First gear after the motor in a small robot's gearbox; it turns the drive through 90°. Distances are leftward from the motor's axis.

- It runs loose on a 2 mm steel shaft that crosses the motor's axis at right angles, at up to 1,220 rpm.
- Input: 10-tooth spur pinion, module 0.5, 20°, shift +0.3, tip diameter 6.3. It covers 6.5 to 11.5 mm from this gear's shaft. Ratio 3.6.
- Output: 14 teeth into a 36-tooth wheel (shift -0.3) on a parallel shaft 12.5 mm away, at 5.3 to 7.3.
- Right of that wheel, the parallel shaft carries a hub 5.3 mm across.
- The next gear on this shaft starts at 8.0. The frame's right cheek has its inner face at -14.4. No loose spacers.
- Torque up to 6.4 mN m.
- Yearly need: 40,000.

Three things go into one acetal moulding: a crown of 36 teeth, a 14-tooth pinion and a hub that does the work of a spacer. Acetal runs well on steel with little grease.

The crown teeth lie between radii of 8.6 and 9.5 mm, on a disc 19.1 across and 1.25 thick. That rim passes the neighbouring hub with 12.5 - 9.55 - 2.65 = 0.3 mm to spare, so it can't grow. The pinion is 3.35 long, covers the 2 mm wheel fully and stops 0.05 short of the next gear.

To the right the hub runs 17.45 mm, to 0.3 from the cheek. It starts at 5.3 mm and tapers by half a degree so that it leaves the mould. The 2.1 bore is true for 14 mm at the pinion's end, enough to keep the crown from rocking much, and then widens slightly so that the long core pin draws. The mould parts between crown and pinion.

The model, in CadQuery:

```python
"""Face gear. z runs leftward along its shaft from the right face of the crown's disc, which lies 3.35 left of the motor's axis."""

from math import acos, cos, degrees, pi, radians, sin, tan
import cadquery as cq

FRAME_T = 0.6
CHEEK_W = 30
MODULE = 0.5
PRESSURE_ANGLE, SHIFT, BACKLASH = 20, 0.3, 0.08
MOTOR_TEETH, PINION_TEETH, WHEEL_TEETH = 10, 14, 36
GEAR_W = 2
CROWN_RADII, CROWN_TIP, CROWN_ROOT, CROWN_DISC = (8.6, 9.5), 2.15, 3.35, 1.25  # tip and root from the motor's axis
HUB_D = 5.3
HUB_DRAFT = 0.5
GEAR_GAP = 0.05
END_PLAY = 0.3
WHEEL_GAP = 0.7
CHEEK_INSIDE = CHEEK_W / 2 - FRAME_T
RIGHT_END = END_PLAY - CHEEK_INSIDE
FACE_AT = CROWN_ROOT  # each wheel's right face, leftward from the motor's axis
GREEN_AT = FACE_AT + CROWN_DISC + WHEEL_GAP + GEAR_W + WHEEL_GAP
BORE_LAND = 14  # the long-hubbed gears run on this much of their bores
LEAD_IN = 0.3
COUNTER_BORE = 2.1


def polar(radius, angle):
    return radius * cos(radians(angle)), radius * sin(radians(angle))


def outline(points, plane="XZ", offset=0):
    """A closed polygon; on the XZ plane its points are (radius, z) of something round."""
    return cq.Workplane(plane).workplane(offset=offset).polyline(points).close()


def half_tooth(teeth, shift, radius):
    """Half the angle that an involute tooth takes up at a radius, in degrees."""
    pressure = radians(PRESSURE_ANGLE)
    here = acos(min(MODULE * teeth / 2 * cos(pressure) / radius, 1))
    thickness = MODULE * (pi / 2 + 2 * shift * tan(pressure)) - BACKLASH / 2
    return degrees(thickness / (MODULE * teeth) + tan(pressure) - pressure - tan(here) + here)


def spur(teeth, shift, z=0):
    """Involute teeth with round roots. A wheel has a tooth on the x axis and a pinion a gap, so that they mesh as they stand."""
    pitch_r, step = MODULE * teeth / 2, 360 / teeth
    base, tip, root = pitch_r * cos(radians(PRESSURE_ANGLE)), pitch_r + MODULE * (1 + shift), pitch_r - MODULE * (1.25 - shift)
    flank = [(r, half_tooth(teeth, shift, r)) for r in (base, (2 * base + tip) / 3, tip)]
    first = 0 if teeth == WHEEL_TEETH else step / 2
    section = cq.Workplane("XY").workplane(offset=z).moveTo(*polar(base, first - flank[0][1]))
    for k in range(teeth):
        at = first + step * k
        rise, fall = ([polar(r, at + way * half) for r, half in flank] for way in (-1, 1))
        section = (
            section.threePointArc(rise[1], rise[2])
            .lineTo(*fall[2])
            .threePointArc(fall[1], fall[0])
            .threePointArc(polar(root, at + step / 2), polar(base, at + step - flank[0][1]))
        )
    return section.close()


def crown_section(radius):
    """A face gear's tooth at one radius: the rack that the motor's pinion rolls on there."""
    rolling = radius * MOTOR_TEETH / WHEEL_TEETH
    slope = tan(acos(MODULE * MOTOR_TEETH / 2 * cos(radians(PRESSURE_ANGLE)) / rolling))
    half = rolling * radians(180 / MOTOR_TEETH - half_tooth(MOTOR_TEETH, SHIFT, rolling)) - BACKLASH / 2
    flank = [(half + (depth - rolling) * slope, depth - FACE_AT) for depth in (CROWN_ROOT, CROWN_TIP)]
    return outline(flank + [(-y, z) for y, z in flank[::-1]], "YZ", radius)


def hub(d, root, end):
    """The section of a hub that tapers from its root to its end."""
    return outline([(0, root), (d / 2, root), (d / 2 - abs(end - root) * tan(radians(HUB_DRAFT)), end), (0, end)])


def bore(d, low, high, land=None):
    """The section of a bore with a lead-in at each end; one with a land widens below it, through the long hub."""
    mouth = [(d / 2 + (high - land - low) * tan(radians(HUB_DRAFT)), low), (d / 2, high - land)] if land else [(d / 2 + LEAD_IN, low), (d / 2, low + LEAD_IN)]
    return outline([(0, low), *mouth, (d / 2, high - LEAD_IN), (d / 2 + LEAD_IN, high), (0, high)])


low, high = RIGHT_END - FACE_AT, GREEN_AT - GEAR_GAP - FACE_AT
tooth = cq.Solid.makeLoft([crown_section(radius).val() for radius in CROWN_RADII])
crown = cq.Workplane("XY").polarArray(0, 0, 360, WHEEL_TEETH).eachpoint(lambda loc: tooth.moved(loc))

gear = (
    cq.Workplane("XY")
    .circle(CROWN_RADII[1] + GEAR_GAP)
    .extrude(CROWN_DISC)
    .union(hub(HUB_D, 0, low).revolve())
    .edges(cq.selectors.BoxSelector((-HUB_D, -HUB_D, -0.1), (HUB_D, HUB_D, 0.1), boundingbox=True))
    .fillet(CROWN_DISC / 3)
    .union(crown)
    .union(spur(PINION_TEETH, SHIFT, CROWN_DISC).extrude(high - CROWN_DISC))
    .cut(bore(COUNTER_BORE, low, high, BORE_LAND).revolve())
)

result = gear
```
